Inside an oven door, this frame lines the window between a clear guard pane at the front and the sheet-steel door liner behind it, 23.8 mm apart, and carries the lights. The liner's opening is 417 × 344 mm with 20 mm corners, and the window in the door's front is 411 × 338 mm on the same centre; on each upright side an adhesive light strip 290 × 10 × 2.5 mm sits centred 13.8 mm behind the pane, out of the user's direct view, with its leads leaving 135 mm below the window's centre. It bears no load beyond keeping the pane in place, lives in dry indoor air, and is needed 1,000 times a year.

This is a hoop, and the cheapest hoop at this volume is a strip. I cut 1.2 mm steel about 1.49 m long and 23.8 mm wide, roll it at four corners and weld it shut. Cutting a deep frame from one sheet would waste the whole middle.

The inside matches the liner's opening, so the two surfaces run flush and the frame's full edge lands on the liner for welding. It also sets the sides back 3 mm from the front window's edge. The 2.5 mm strips lie within that step with 0.5 mm to spare, but it hides them only from straight ahead. An eye 500 mm in front of the window's middle looks past the edge at about 22° and would see both strips whole. So each side has a shade: a 12 × 6 mm angle of 1.2 mm steel, 300 mm long, 1 mm in front of the strip with its 12 mm leg standing out from the side. Its 6 mm leg runs forward along the side, stops 1.8 mm short of the pane and is tack-welded along its front edge. The hardest view is from the window's far edge, 500 mm out: that line goes 402 mm sideways in the 512 mm to the shade's tip, so it gains 8.6 mm in the 11 mm from there to the strip's back edge. The strip's face is 9.5 mm further out than the tip, so the shade covers it from an eye 500 mm away anywhere in front of the window. It costs 9 mm of view on each side.

The seam is a 0.4 mm gap in the middle of the top, away from the strips and from the corners. An 8 mm hole in each side lets the leads out behind the frame. It is powder coated with the liner after welding.

CAD program (build123d, mm):

```python
"""Window reveal."""

from build123d import *

HEIGHT = 511
FOOT_H = 30
T = 1.2
CX, CZ = 425.5, FOOT_H + HEIGHT / 2  # middle of door and chamber
DOOR_D = 28
WINDOW_W, WINDOW_H, WINDOW_R, REVEAL = 411, 338, 17, 3
GUARD_T = 3
STRIP_L = 290
SHADE_W, SHADE_LEG, SHADE_L = 12, 6, 300  # an angle that hides each strip from the user
SHADE_BACK = 7.8  # from the guard pane to the shade's back, 1 mm in front of the strip
CUT = Mode.SUBTRACT
FRONT, RIGHT, REAR, LEFT = (Rot(0, 0, a) * Rot(90, 0, 0) for a in (0, 90, 180, 270))  # a piece's z looks that way, its y up


def centred(y):
    """Facing the user, on the axis of door and chamber."""
    return Pos(CX, y, CZ) * FRONT


STRIPS_AT = [Pos(CX + s * (WINDOW_W / 2 + REVEAL), 18, CZ) * way for s, way in ((-1, RIGHT), (1, LEFT))]


def pierce(at, places, d):
    """Holes of diameter d through the sheet that sits at 'at', one at each of the places."""
    with Locations([at.inverse() * place for place in places]):
        Cylinder(d / 2, 24, mode=CUT)


def band(w, h, r, t, length, half=False):
    """A wall t thick inside a round-cornered outline, running to -z; or its upper half."""
    with BuildPart() as p:
        with BuildSketch():
            RectangleRounded(w, h, r)
            RectangleRounded(w - 2 * t, h - 2 * t, r - t, mode=CUT)
            if half:
                split(bisect_by=Plane.ZX)
        extrude(amount=length, dir=(0, 0, -1))
    return p.part


def shade():
    """A bent angle along y: one leg stands out from the side, the other runs forward on it."""
    with BuildPart() as p:
        with BuildSketch(Plane.XZ):
            RectangleRounded(2 * SHADE_W, 2 * SHADE_LEG, 2 * T)
            RectangleRounded(2 * (SHADE_W - T), 2 * (SHADE_LEG - T), T, mode=CUT)
            Rectangle(SHADE_W, SHADE_LEG, align=(Align.MIN, Align.MAX), mode=Mode.INTERSECT)
        extrude(amount=SHADE_L / 2, both=True)
    return p.part


with BuildPart() as p:
    add(band(WINDOW_W + 2 * (REVEAL + T), WINDOW_H + 2 * (REVEAL + T), WINDOW_R + REVEAL + T, T, DOOR_D - T - GUARD_T))
    with Locations((0, WINDOW_H / 2)):
        Box(0.4, 20, 2 * DOOR_D, mode=CUT)  # seam
    pierce(centred(T + GUARD_T), [at * Pos(0, 10 - STRIP_L / 2) for at in STRIPS_AT], 8)  # the strips' leads
    with PolarLocations(WINDOW_W / 2 + REVEAL - SHADE_W, 2):
        add(Pos(0, 0, SHADE_LEG - SHADE_BACK) * shade())

result = p.part
```
